Inside a wrist reducer, this plate carries the rear bearing of the eccentric shaft and closes the end of the roller ring. Everything sits in a 23 mm bore.

Take z = 0 where the plate meets the ring, positive toward the motor. The bearing is 6 × 13 × 3.5 mm and should start at z = 0; it takes up to 295 N sideways. The clutch's ring follows at z = 3.9.

On the other side seventeen loose rollers, 1 mm thick, stand in open pockets on a 20 mm circle, from z = −0.1 to −5.1. They must not fall inward. A 17 mm counterweight spins between z = −0.1 and −1.1, and the disk begins at −1.3.

The stack must slide out again for service. Yearly need: 24.

Two jobs meet in one turned ring. The body is 22.98 mm across, so it slides in the housing with 0.02 mm of play, and 3.9 mm thick. The bearing sits in a 12.995 mm seat, 3.5 mm deep. Behind it a lip of 0.4 mm, open to 9.5 mm, touches the outer ring alone.

For the rollers I add a spigot 1 mm long. Their inner sides lie on a 19 mm circle, so a spigot of 18.9 mm stands 0.05 mm inside them and overlaps their ends by 0.9 mm. No roller can then leave its pocket at this end. The spigot stops 0.3 mm short of the disk.

It is hollowed to 17.4 mm, and the counterweight spins inside it with 0.2 mm all round. That leaves a wall of only 0.75 mm. Hard rollers rub against it, so I use 42CrMo4 rather than aluminium. All the faces are round, and the lathe does everything.

CAD program (FreeCAD, mm):

```python
"""Bearing plate. Carries the eccentric shaft; its spigot stands round the counterweight and inside the cycloid's rollers."""

import FreeCAD as App
import Part
from FreeCAD import Vector

SNUG = 0.005
SLIP = 0.02  # on diameter, so that the plate slides into its housing
CARTRIDGE_D = 23
ROLLER_CIRCLE = 20
ROLLER_D = 1
PLATE_BEARING = (6, 13, 3.5)
PLATE_WIDTH = 3.9
COUNTERWEIGHT = (17, 1)
KEEPER_D, KEEPER_LENGTH = ROLLER_CIRCLE - ROLLER_D - 0.1, 1  # the carrier's flange and the plate's spigot lie inside the rollers' two ends, and keep them within 0.05 of their seats
RING_D = CARTRIDGE_D - SLIP


def turn(profile):
    """Revolves a profile of (diameter, z) about z; a third number chamfers that corner."""
    corners = [Vector(d / 2, 0, z) for d, z, *c in profile]
    points = []
    for k, (d, z, *c) in enumerate(profile):
        here = corners[k]
        neighbours = [corners[i % len(corners)] for i in (k - 1, k + 1)]
        points += [here + (other - here).normalize() * c[0] for other in neighbours] if c else [here]
    face = Part.Face(Part.makePolygon(points + points[:1]))
    return face.revolve(Vector(0, 0, 0), Vector(0, 0, 1), 360)


seat, floor, hollow = PLATE_BEARING[1] - SNUG, PLATE_BEARING[2], COUNTERWEIGHT[0] + 0.4
plate = turn([(hollow, -KEEPER_LENGTH), (KEEPER_D, -KEEPER_LENGTH, 0.1), (KEEPER_D, 0), (RING_D, 0, 0.3), (RING_D, PLATE_WIDTH, 0.3), (9.5, PLATE_WIDTH), (9.5, floor), (seat, floor), (seat, 0, 0.2), (hollow, 0)])

result = plate
Part.show(result)
```
